Turning this screw sets how thick a piece a locking clamp will grip. 30,000 are needed a year.

Datum: the outer face of its knob with the jaws set to touch, z into the handle; mm.

- It runs in an M10 × 1.5 sleeve from z = 29.5 to 41.5. All of that thread must stay engaged while the screw moves 18 out and 9 in.
- Its inner end, at z = 64.2, carries the foot of a link: 6 radius, 6 wide, pushing with up to 2.7 kN along the axis and rocking on it.
- A thin M10 nut, 5 high and 16 across flats, runs on it between knob and sleeve, and must still fit there at the innermost setting.
- Turned by gloved fingers, with no load on it.
- Grinding dust, damp; oiled at assembly.

The end contact sets the material. A 6 mm radius on a flat, 6 mm wide, gives √(2,700 × 115,000 / (π × 6 × 6)) ≈ 1,660 MPa. I use 23MnB4, which can be cold-headed soft and then hardened to 42 HRC.

The inner end is flat and 8.5 mm across, so the whole 6 mm foot bears on it. Thread runs from 9.25 to 63 mm. Backed out by 18 mm it still reaches past the sleeve, and wound in by 9 mm it still leaves the nut its place.

The knob is 17 mm across and 7 mm thick, which is under twice the 9 mm blank and so can be headed in two blows. Its 36 straight knurls are rolled, as is the thread, and give a glove some grip. A short plain neck lets the thread end clear of the head. Blackening and oil protect it.

The model, in CadQuery:

```python
"""Adjusting screw."""

import math
import cadquery as cq

SEAT = (0, 70.2)  # centre of the link's foot, which turns between the screw's end and the handle's back
THREAD, PITCH, HEAD_D, HEAD_H, KNURLS, KNURL_DEPTH = 10, 1.5, 17, 7, 36, 0.3
CORE_D, PITCH_D, THREAD_Z, THREAD_TOP = THREAD - PITCH, THREAD - 0.65 * PITCH, HEAD_H + 1.5 * PITCH, 63
FOOT_R = 6


def screw_profile(shank, head):
    """Head, plain neck, threaded shank and flat end."""
    end, neck = SEAT[1] - FOOT_R, PITCH_D / 2
    return (
        cq.Workplane("XZ")
        .moveTo(0, 0)
        .lineTo(head / 2 - 0.8, 0)
        .tangentArcPoint((head / 2, 0.8), relative=False)
        .lineTo(head / 2, HEAD_H - 0.5)
        .tangentArcPoint((head / 2 - 0.5, HEAD_H), relative=False)
        .lineTo(neck, HEAD_H)
        .lineTo(neck, THREAD_Z)
        .lineTo(shank / 2, THREAD_Z + 0.5)
        .lineTo(shank / 2, THREAD_TOP)
        .lineTo(CORE_D / 2, end)
        .lineTo(0, end)
        .close()
    )


screw = screw_profile(THREAD, HEAD_D).revolve(360, (0, 0), (0, 1))

# straight knurl
crest, root = HEAD_D / 2 + 0.05, HEAD_D / 2 - KNURL_DEPTH
points = []
for i in range(2 * KNURLS):
    r, angle = root if i % 2 else crest, math.pi * i / KNURLS
    points.append((r * math.cos(angle), r * math.sin(angle)))
knurl = cq.Workplane("XY").circle(HEAD_D).polyline(points).close().extrude(HEAD_H)

result = screw.cut(knurl)
```
